The data link's blade aerial must hang level under an aircraft's belly, which is curved there. Design the piece between them.

Datum: the belly's outer surface above the middle of the aerial. From there the belly lies 0.9 mm lower 35 mm forward and 0.9 higher 35 aft; 14 mm to the left it is 0.9 lower, and 14 to the right 1.3 higher.

The aerial's base is 66 x 24 with round ends and 5 thick. It has two 3.2 mm holes on its long axis, 25 ahead of and 25 behind the middle. A 9.5 mm plug stands 26 mm up from it, 12 ahead of the middle, and enters a 12 mm hole in the belly.

The aerial weighs 45 g and takes about 2 N of side wind. Nothing may pierce the belly except the plug. Rain and spilt petrol reach the part. We need 40 a year.

The top has to follow a surface curved two ways while the underside stays flat. Sintered PA12 gives that without a tool, and paint protects it from petrol.

I bond the top to the belly with a 0.1 mm glue line. The outline is the aerial's base plus 2 mm all round, 70 x 28, so the base never overhangs. A 12 mm hole passes the plug.

The screws set the height. A 2.9 x 13 tapping screw goes through the 5 mm base and needs 8 mm of nylon. With about 10 mm at the middle, the piece is still 9.6 thick at the forward screw, so the point stops short of the skin. The pilot holes are 2.3 mm. The load is only a few newtons, so the piece stays solid and simple.

CAD program (FreeCAD, mm):

```python
"""Aerial plinth, drawn in its place under the pod, which is the aircraft's body.

x runs forward, y to the left and z up. The brief's datum lies at (134, -40, 289.4).
"""

import math
import FreeCAD as App
import Part
from FreeCAD import Vector

BOND = 0.1  # glue line
POD_ROWS = (  # x, half width, belly, top, fullness of the shoulder and of the bilge (0.7 is an ellipse)
    (-815, 62, 470, 590, 2.5, 1.2),
    (-780, 84, 440, 608, 3.0, 1.5),
    (-740, 99, 412, 620, 3.6, 1.7),
    (-660, 114, 372, 633, 5.0, 2.1),
    (-575, 121, 342, 638, 6.0, 2.4),
    (-450, 125, 315, 639, 6.8, 2.5),
    (-300, 126, 303, 637, 7.0, 2.5),
    (-150, 126, 296, 632, 7.0, 2.5),
    (0, 126, 291, 627, 7.0, 2.5),
    (150, 126, 287, 622, 7.0, 2.5),
    (300, 124, 283, 611, 6.5, 2.5),
    (450, 119, 278, 588, 5.5, 2.4),
    (600, 108, 275, 548, 4.5, 2.1),
    (720, 93, 274, 500, 3.4, 1.8),
    (810, 76, 274, 452, 2.4, 1.4),
    (880, 56, 277, 404, 1.5, 1.1),
    (920, 39, 286, 371, 1.1, 0.9),
    (940, 24, 300, 350, 0.9, 0.8),
    (947, 14, 311, 339, 0.8, 0.8),
    (950, 6, 319, 331, 0.8, 0.8),
)
POD_NOSE = POD_ROWS[-1][0]
WAIST, TUMBLEHOME, CROWN = 0.35, 0.04, 0.03  # height of the widest line, lean of the sides, fall of top and belly
AERIAL_X, AERIAL_Y, AERIAL_Z, AERIAL_BASE, AERIAL_SCREWS, AERIAL_PLUG = 134, -40, 279, (66, 24), 25, 12
TAPPING_PILOT = 2.3


def spline(points):
    curve = Part.BSplineCurve()
    curve.interpolate(Points=points, Parameters=[float(k) for k in range(len(points))])
    return curve.toShape()


def pod_row(x):
    """The pod's sizes at x, on curves that pass through the rows and never overshoot them."""
    def rate(k, i):
        rows = POD_ROWS[max(k - 1, 0):k + 2]
        steps = [(b[i] - a[i]) / (b[0] - a[0]) for a, b in zip(rows, rows[1:])]
        return 2 * steps[0] * steps[-1] / (steps[0] + steps[-1]) if steps[0] * steps[-1] > 0 else 0

    k = min(max(sum(row[0] <= x for row in POD_ROWS) - 1, 0), len(POD_ROWS) - 2)
    a, b = POD_ROWS[k:k + 2]
    step = b[0] - a[0]
    t = (x - a[0]) / step
    return [(1 + 2 * t) * (1 - t) ** 2 * a[i] + t * (1 - t) ** 2 * step * rate(k, i) + t * t * (3 - 2 * t) * b[i] + t * t * (t - 1) * step * rate(k + 1, i) for i in range(1, 6)]


def pod_point(x, t, upper):
    """A point of the left side: t runs from the ridge or keel (0) to the widest line (1)."""
    half, belly, top, shoulder, bilge = pod_row(x)
    waist = belly + WAIST * (top - belly)
    end, corner, weight = (top, top - CROWN * half, shoulder) if upper else (belly, belly + CROWN * half, bilge)
    a, b, c = (1 - t) ** 2, 2 * weight * t * (1 - t), t * t
    return Vector(x, (b * (1 - TUMBLEHOME) + c) * half / (a + b + c), (a * end + b * corner + c * waist) / (a + b + c))


def pod_normal(x, t, upper):
    here = pod_point(x, t, upper)
    normal = (pod_point(x + 0.01, t, upper) - here).cross(pod_point(x, t + 1e-4, upper) - here)
    normal.normalize()
    return normal if upper else -normal


def pod_curves(x, wall):
    """The upper and the lower curve of the left side at x, from ridge to keel, a wall's thickness under the outside."""
    curves = []
    for upper in (True, False):
        points = []
        for k in range(15):
            t = k / 14 - 0.7 * math.sin(math.tau * k / 14) / math.tau
            normal = pod_normal(x, t, upper)
            inward = Vector(0, normal.y * (k > 0), normal.z * (k < 14))
            points.append(pod_point(x, t, upper) - inward * (wall / inward.dot(normal)))
        curves.append(points)
    return curves[0], [curves[0][-1], *curves[1][-2::-1]]


def mirrored(points):
    return [Vector(p.x, -p.y, p.z) for p in reversed(points)]


def pod_stations(start, end):
    """Where a loft's sections lie: they crowd toward the nose, and at the loft's ends."""
    first, last = (math.sqrt(POD_NOSE + 1 - x) for x in (start, end))
    count = min(max(round((first - last) * 4), 3), 66)
    return [POD_NOSE + 1 - (first + (last - first) * k / count) ** 2 for k in (0, 0.4, *range(1, count), count - 0.4, count)]


def pod_body(start, end, wall=0.0):
    """The solid pod between two stations, or the room inside its wall."""
    sections = []
    for x in pod_stations(start, end):
        upper, lower = pod_curves(x, wall)
        sections.append(Part.Wire([spline(run) for run in (upper, lower, mirrored(lower), mirrored(upper))]))
    return Part.makeLoft(sections, True)


centre = Vector(AERIAL_X, AERIAL_Y, AERIAL_Z)
length, width = AERIAL_BASE[0] + 4, AERIAL_BASE[1] + 4
r = width / 2
s = length / 2 - r
slot = Part.Wire([
    Part.LineSegment(centre + Vector(-s, -r, 0), centre + Vector(s, -r, 0)).toShape(),
    Part.Arc(centre + Vector(s, -r, 0), centre + Vector(s + r, 0, 0), centre + Vector(s, r, 0)).toShape(),
    Part.LineSegment(centre + Vector(s, r, 0), centre + Vector(-s, r, 0)).toShape(),
    Part.Arc(centre + Vector(-s, r, 0), centre + Vector(-s - r, 0, 0), centre + Vector(-s, -r, 0)).toShape(),
])
plinth = Part.Face(slot).extrude(Vector(0, 0, 25))
for x, radius in ((AERIAL_PLUG, 6), (-AERIAL_SCREWS, TAPPING_PILOT / 2), (AERIAL_SCREWS, TAPPING_PILOT / 2)):
    plinth = plinth.cut(Part.makeCylinder(radius, 25, centre + Vector(x, 0, 0)))
plinth = plinth.cut(pod_body(AERIAL_X - 45, AERIAL_X + 45, -BOND))

result = plinth
Part.show(result)
```
